Two of these, face to face, form the conductor of a bridge across ten terminal blocks. Heights are from the tops of the blocks' walls.

- **Busbar openings:** ten at 5.2 mm pitch, 2.1 mm along the row and 1.7 mm across, rigid. Underside at −13.3 mm, free to −18.5 mm.
- Each part presses one wall of every opening with at least 5 N. Openings may lie 0.07 mm off, the end ones 0.09 mm; contact must remain, without lasting set.
- The seat must be felt.
- **Moulded head:** it has room for a joining bar from +0.5 to +4 mm, 49.5 mm long. It closes round inner legs to −3.0 mm. End legs run in a 2.5 mm wide channel from −4.1 to −7.3 mm. The mould seals on the legs just below −3.0 and −7.3 mm.
- The pair must hold together before moulding.
- The pair carries 24 A, and 300 A for one second.
- 2,000,000 a year.

Two thicknesses must pass 1.7 mm, so I take 0.76 mm strip and let the legs bend edgewise. A progressive die suits the flat shape and the volume.

The 1.65 mm necks are the springs, and a pair has 2.5 mm². An inner leg's copper gives about 50 N/mm. Standing 0.12 mm proud of the wall, it presses with 6 N. With its opening 0.07 mm off it bends 0.24 mm as its 0.05 mm nose passes and sees about 475 MPa, so the CuCr1Zr must be spring-hard, yielding at 500 MPa. The longer end necks get 2 mm roots to keep their stiffness.

The nose clicks under the busbar, and the tips taper to find the opening. The mould seals on about 0.6 mm of straight neck below the head.

Nine half-sheared pegs, 1.02 mm across, press into the other part's 1.0 mm holes. Pegs and holes mirror each other about the centre, so one stamping serves both sides.

The part in FreeCAD (millimetres):

```python
"""Comb.

x runs along the row from its middle, z through the thickness.
y runs down towards the tips; the tops of the blocks' walls are at y = 6.2.
"""

import math

import FreeCAD as App
import Part
from FreeCAD import Vector

POLES, PITCH = 10, 5.2
HEIGHT = 22.8
SPAN = (POLES - 1) * PITCH
STRIP = 0.76  # over its tin
OPENING, LEG_SPRING = 2.1, 0.12  # the busbar's opening along the row, and how far it bends a leg
PIN_W = OPENING + 2 * LEG_SPRING
LEG_OFFSET = 0.4  # a leg is this much narrower than its pin, so its back clears the other wall
LAND_Y, CONTACT_Y, LAND_LEAN = 17.6, 19.5, 0.04  # the land leans, so a bent leg bears on the busbar next to the nose
NOSE_H, RELIEF, RELIEF_Y, STEP_L = 0.05, 0.1, 14.7, 0.4  # the nose clicks in under the busbar
TIP_W, TIP_OFFSET, CORNER_R = 1.5, 0.15, 0.6  # the tips keep their thickness, as the die coins no edge
SHOULDER_W, SHOULDER_Y, SHOULDER_END, RAMP_END = 3.0, 10.7, 13.0, 15.0
NECK_W = 1.65  # the necks are the springs; a pair has the 2.5 mm2 of the wire
ROOT_W, ROOT_END = 2.0, 7.5  # wider roots make the long end necks as stiff as the others
NECK_OUT = 0.8  # bare neck beyond the head: the mould shuts on it, and a skipped pin is snipped there
SPINE_Y, SPINE_END = 2.4, 5.6
HOLE_D, SINK_D = 1.0, 1.2  # the countersink leads a peg in and takes what it shaves
PEG_D, PEG_H = HOLE_D + 0.02, 0.45  # half-sheared pegs, pressed into the other comb
COLLAR_END = 9.2
SLEEVE_END = 13.5
POLE_XS = [pole * PITCH - SPAN / 2 for pole in range(POLES)]
JOINT_Y = (SPINE_Y + SPINE_END) / 2
PEGS = [(x + PITCH / 4, JOINT_Y) for x in POLE_XS[:-1]]
HOLES = [(-x, y) for x, y in PEGS]


def leg(pole):
    """Corners of one leg: out along its contact edge, round the tip and down its back."""
    half, neck = PIN_W / 2, NECK_W / 2
    tip = [(RELIEF - half, RELIEF_Y), (RELIEF - half, LAND_Y - STEP_L),
           (LAND_LEAN - half, LAND_Y), (-half, CONTACT_Y), (-half - NOSE_H, CONTACT_Y + STEP_L),
           (-TIP_W / 2 - TIP_OFFSET, HEIGHT), (TIP_W / 2 - TIP_OFFSET, HEIGHT), (half - LEG_OFFSET, LAND_Y + STEP_L)]
    if 0 < pole < POLES - 1:
        neck_end = COLLAR_END + NECK_OUT
        out = [(-neck, SPINE_END), (-neck, neck_end), (-half, neck_end + STEP_L), (-half, RELIEF_Y - STEP_L)]
        back = [(half - RELIEF, RAMP_END), (SHOULDER_W / 2, SHOULDER_END), (SHOULDER_W / 2, SHOULDER_Y),
                (neck, neck_end), (neck, SPINE_END)]
    else:
        neck_end, root = SLEEVE_END + NECK_OUT, ROOT_W / 2
        out = [(-root, SPINE_END if pole else SPINE_Y), (-root, ROOT_END), (-neck, COLLAR_END), (-neck, neck_end)]
        back = [(neck + RELIEF, RAMP_END), (neck, neck_end), (neck, COLLAR_END), (root, ROOT_END),
                (root, SPINE_Y if pole else SPINE_END)]
    return [(POLE_XS[pole] + x, y) for x, y in out + tip + back]


def rounded(points, radius):
    """Closed wire through the points, with an arc at every corner."""
    points = [Vector(x, y, 0) for x, y in points]
    arcs = []
    for i, point in enumerate(points):
        before = (points[i - 1] - point).normalize()
        after = (points[(i + 1) % len(points)] - point).normalize()
        half_angle = before.getAngle(after) / 2
        length = radius / math.tan(half_angle)
        middle = (before + after).normalize() * (radius / math.sin(half_angle) - radius)
        arcs.append((point + before * length, point + middle, point + after * length))
    edges = []
    for i, (start, middle, end) in enumerate(arcs):
        edges.append(Part.Arc(start, middle, end).toShape())
        edges.append(Part.LineSegment(end, arcs[(i + 1) % len(arcs)][0]).toShape())
    return Part.Wire(edges)


corners = [corner for pole in range(POLES) for corner in leg(pole)]
outline = Part.Face(rounded(corners[::-1], CORNER_R))
comb = outline.extrude(Vector(0, 0, STRIP))

sink_h = (SINK_D - HOLE_D) / 2  # 90 degree countersink
cuts = []
for x, y in HOLES:
    cuts.append(Part.makeCylinder(HOLE_D / 2, STRIP, Vector(x, y, 0)))
    cuts.append(Part.makeCone(HOLE_D / 2, SINK_D / 2, sink_h, Vector(x, y, STRIP - sink_h)))
# The pits behind the pegs key the head
cuts += [Part.makeCylinder(PEG_D / 2, PEG_H, Vector(x, y, 0)) for x, y in PEGS]
comb = comb.cut(cuts)

pegs = [Part.makeCylinder(PEG_D / 2, PEG_H, Vector(x, y, STRIP)) for x, y in PEGS]
result = comb.fuse(pegs).removeSplitter()
Part.show(result)
```
